Two upright rods guide the ring that lifts a wafer by 6 mm. Each also takes a return spring, and one of them tells two light barriers where the ring is. Both places get the same piece, 600 a year.

Measure from the rod's seat on the ring, with the ring at rest:
- an M3 screw comes through the ring and enters 4 mm;
- a ball bushing for a 5 mm shaft, 15 mm long, starts at 4.5 mm;
- the spring, 7 mm outside and 6 mm inside, stands on a fixed flange at 24.5 mm and presses on the rod at 44.5 mm, with 2 N at rest and 3.2 N when lifted. The flange's hole is 5.5 mm;
- light beams cross at 51 and 57 mm, 1.75 mm beside the axis, in slots 6 mm wide.

Lifting moves the rod 6 mm seat-first. The first beam may be free only over the first 0.5 mm of lift, the second only over the last 0.5 mm. The rod goes in seat-first, through the spring. Clean room, no oil mist.

Balls run straight on the rod, so it needs a hard, true surface that doesn't rust. It is turned from 440C, induction hardened along the running length and ground to 4.99 mm. The foot stays soft for its M3 thread, 4.8 mm deep.

At 44.5 mm a collar of 7.8 mm catches the 7 mm spring. Two flats, 7 mm apart, let a spanner hold the rod while its screw is tightened. A small groove under the collar gives the grinding wheel room to run out.

Beyond the collar the rod is its own flag. A 2 mm stem lets a beam pass 1.75 mm from the axis; a 5 mm head blocks it, with 0.5 mm to each side of the slot. The head runs from 51.5 to 62.5 mm. The first beam is cut after 0.5 mm of lift, and the second comes free at 5.5 mm.

CAD program (CadQuery, mm):

```python
"""Lift rod. Its foot lies at z = 0; its far end is the flag of the two lift sensors."""

import cadquery as cq

PITCH = {1.6: 0.35, 2: 0.4, 2.5: 0.45, 3: 0.5, 4: 0.7, 5: 0.8}
HOUSING_FLANGE_T = 5
WHEEL_RELIEF = (0.9, 0.2)
SLOT_SENSOR = (13.4, 16, 6)
POST_H = 23.5
LIFT = 6
LIFT_Z = -22.5
RING_T = 6
LIFT_ROD_D, LIFT_ROD_Z, LIFT_ROD_HEAD_Z = 5, LIFT_Z + RING_T / 2, 25
LIFT_ROD_HEAD = (7.8, 2.5)
LIFT_ROD_FLATS = 7
LIFT_ROD_THREAD = 4.8
LIFT_ROD_JOURNAL = (LIFT_ROD_D - 0.01, (0.6, LIFT_ROD_HEAD_Z - LIFT_ROD_Z))  # g6
FLAG_D = 5
FLAG_STEM_D = 2
FLAG_TRIP = 0.5
DOWN_BEAM_Z, UP_BEAM_Z = (HOUSING_FLANGE_T + POST_H + (k + 0.5) * SLOT_SENSOR[2] for k in range(2))
FLAG_Z = (DOWN_BEAM_Z + FLAG_TRIP - LIFT_ROD_Z, UP_BEAM_Z + LIFT - FLAG_TRIP - LIFT_ROD_Z)  # on the rod


def core_drill(d, pitch):
    return round((d - pitch) * 20) / 20


def tap(d, depth):
    """A blind thread; its core hole runs on for the tap's lead."""
    pitch = PITCH[d]
    core = cq.Workplane("XY").circle(core_drill(d, pitch) / 2).extrude(depth + 2 * pitch)
    return core.union(cq.Workplane("XY").circle(d / 2).extrude(depth))


(d, (start, head)), (collar, high), (low, top), stem, flag = LIFT_ROD_JOURNAL, LIFT_ROD_HEAD, FLAG_Z, FLAG_STEM_D / 2, FLAG_D / 2
relief = LIFT_ROD_D / 2 - WHEEL_RELIEF[1]

rod = (
    cq.Workplane("XZ")
    .polyline([
        (0, 0), (d / 2 - 0.2, 0), (d / 2, start),
        (d / 2, head - WHEEL_RELIEF[0]), (relief, head - WHEEL_RELIEF[0]), (relief, head),
        (collar / 2, head), (collar / 2, head + high),
        (stem, head + high), (stem, low), (flag, low), (flag, top), (0, top),
    ])
    .close()
    .revolve(360, (0, 0), (0, 1))
    .cut(tap(3, LIFT_ROD_THREAD))
    .intersect(cq.Workplane("XY").box(2 * collar, LIFT_ROD_FLATS, 3 * top))  # spanner flats
)

result = rod
```
